This cover closes the rear of a servo motor over its encoder, comes off for service, and must keep out strong water jets (IP56). Measured from the shaft axis and the housing's end face, the housing is 108 mm across its flats, with four hollowed corners that come in to 54 mm from the axis; its cavity is 100 mm across, the encoder ends 3.9 mm inside the face, and four M4 button-head screws (heads 7.6 x 2.2 mm) sit at (-29.5, 49) mm and the three quarter-turns of that point. A 3 mm foam gasket lies in a seat 2 mm deep inside the face's rim and has to be squeezed evenly; apart from that the cover bears only knocks, no screw head may stand proud, and 5,000 are needed a year.

The cover has to stop on the housing's rim, so that the rim and not the screw torque sets the gasket's squeeze. At 5,000 a year a die casting in A380 comes out to size, parted at the sealing face, with 2.5° of draft on its sides.

It is 5 mm thick at the edge and hollowed to a 2.5 mm wall, with two crossed ribs 2.4 mm wide at the root, 2.1 mm at the tip and 1.5 mm deep to stiffen the middle. The ribs end 1 mm short of the sealing face, which leaves 4.9 mm to the encoder. A round pilot, 99.5 mm across and 3.7 mm deep, centres the cover in the cavity with 0.25 mm a side. The four screw ears are sunk to 2.5 mm, so a 2.2 mm head ends 0.3 mm below the surface. The holes start at 4.5 mm and widen outward for the core pins.

CAD program (CadQuery, mm):

```python
"""Rear cover. z = 0 at its sealing face, where the die parts."""

import math
import cadquery as cq

BODY_W = 109
LOBE_HALF, HOLLOW_AT = 34, 37.5
LOBE_R, HOLLOW_R = 6, 7
COVER_T = 5
TIE_AT = (-29.5, 49)  # one screw a side, in a pinwheel
CAVITY_HALF = 50
EAR_T, EAR_W, COVER_EDGE_R = 2.5, 10, 1
COVER_WALL, COVER_PILOT_H, COVER_PILOT_WALL, COVER_HOLE_D = 2.5, 3.7, 2, 4.5
COVER_INSET, COVER_RIB_H = 0.55, 1.5


def polar(r, degrees):
    return (r * math.cos(math.radians(degrees)), r * math.sin(math.radians(degrees)))


def turned(point, degrees):
    c, s = polar(1, degrees)
    return (point[0] * c - point[1] * s, point[0] * s + point[1] * c)


TIES = [turned(TIE_AT, 90 * k) for k in range(4)]


def half_section(points, plane="XZ"):
    """A closed outline of (radius, z) points, for a revolve."""
    return cq.Workplane(plane).polyline(points).close()


def rounded_outline(corners):
    """A sketch through (x, y, radius) corners."""
    outline = cq.Sketch().polygon([c[:2] for c in corners + corners[:1]])
    for radius in {c[2] for c in corners if c[2]}:
        points = [c[:2] for c in corners if c[2] == radius]
        outline = (
            outline.vertices()
            .filter(lambda v: any(math.dist(p, v.Center().toTuple()[:2]) < 1e-4 for p in points))
            .fillet(radius)
            .reset()
        )
    return outline


def drawn_in(corners, by):
    """The corners of an anticlockwise outline, with each side moved inward by that much."""
    moved = []
    for before, (x, y, radius), after in zip(corners[-1:] + corners, corners, corners[1:] + corners[:1]):
        a = cq.Vector(x - before[0], y - before[1], 0).normalized()
        b = cq.Vector(after[0] - x, after[1] - y, 0).normalized()
        shift = cq.Vector(0, 0, 1).cross(a + b) * (by / (1 + a.dot(b)))
        moved.append((x + shift.x, y + shift.y, round(radius - math.copysign(by, a.cross(b).z), 4)))
    return moved


def body_corners():
    quarter = [(BODY_W / 2, LOBE_HALF, LOBE_R), (HOLLOW_AT, HOLLOW_AT, HOLLOW_R), (LOBE_HALF, BODY_W / 2, LOBE_R)]
    return [(*turned(c, 90 * k), c[2]) for k in range(4) for c in quarter]


pilot = CAVITY_HALF - 0.25
inner, floor = pilot - COVER_PILOT_WALL - 0.2, COVER_T - COVER_WALL

cover = (
    cq.Workplane("XY")
    .placeSketch(rounded_outline(drawn_in(body_corners(), COVER_INSET)))
    .extrude(COVER_T, taper=2.5)
    .faces(">Z")
    .edges()
    .fillet(COVER_EDGE_R)
)

# sunk ears for the screws
ear = cq.Sketch().rect(2 * EAR_W, 2 * EAR_W).vertices().fillet(EAR_W / 2 - 0.5).reset()
pocket = (
    cq.Workplane("XY", origin=(TIE_AT[0] - EAR_W / 2, TIE_AT[1] + EAR_W / 2, EAR_T))
    .placeSketch(ear)
    .extrude(COVER_T - EAR_T, taper=-5)
)
for k in range(4):
    cover = cover.cut(pocket.rotate((0, 0, 0), (0, 0, 1), 90 * k))
for x, y in TIES:
    cover = cover.cut(
        cq.Workplane(obj=cq.Solid.makeCone(COVER_HOLE_D / 2, COVER_HOLE_D / 2 + 0.15, EAR_T, pnt=cq.Vector(x, y, 0)))
    )

# pilot, hollow and ribs
cover = cover.union(
    half_section(
        [(0, 0), (pilot, 0), (pilot - 0.1, 0.5 - COVER_PILOT_H), (pilot - 0.5, -COVER_PILOT_H), (0, -COVER_PILOT_H)]
    ).revolve(360, (0, 0, 0), (0, 1, 0))
)
cover = cover.cut(
    half_section(
        [(0, -COVER_PILOT_H), (inner + 0.2, -COVER_PILOT_H), (inner - 0.2, floor), (0, floor)]
    ).revolve(360, (0, 0, 0), (0, 1, 0))
)
cover = (
    cover.edges("%CIRCLE")
    .filter(lambda e: abs(e.radius() - (inner - 0.2)) < 0.01)
    .fillet(1)
)
for size in [(2 * inner + 1, COVER_WALL), (COVER_WALL, 2 * inner + 1)]:
    cover = cover.union(
        cq.Workplane("XY").workplane(offset=floor + 0.5).rect(*size).extrude(-COVER_RIB_H - 0.5, taper=6)
    )

result = cover
```
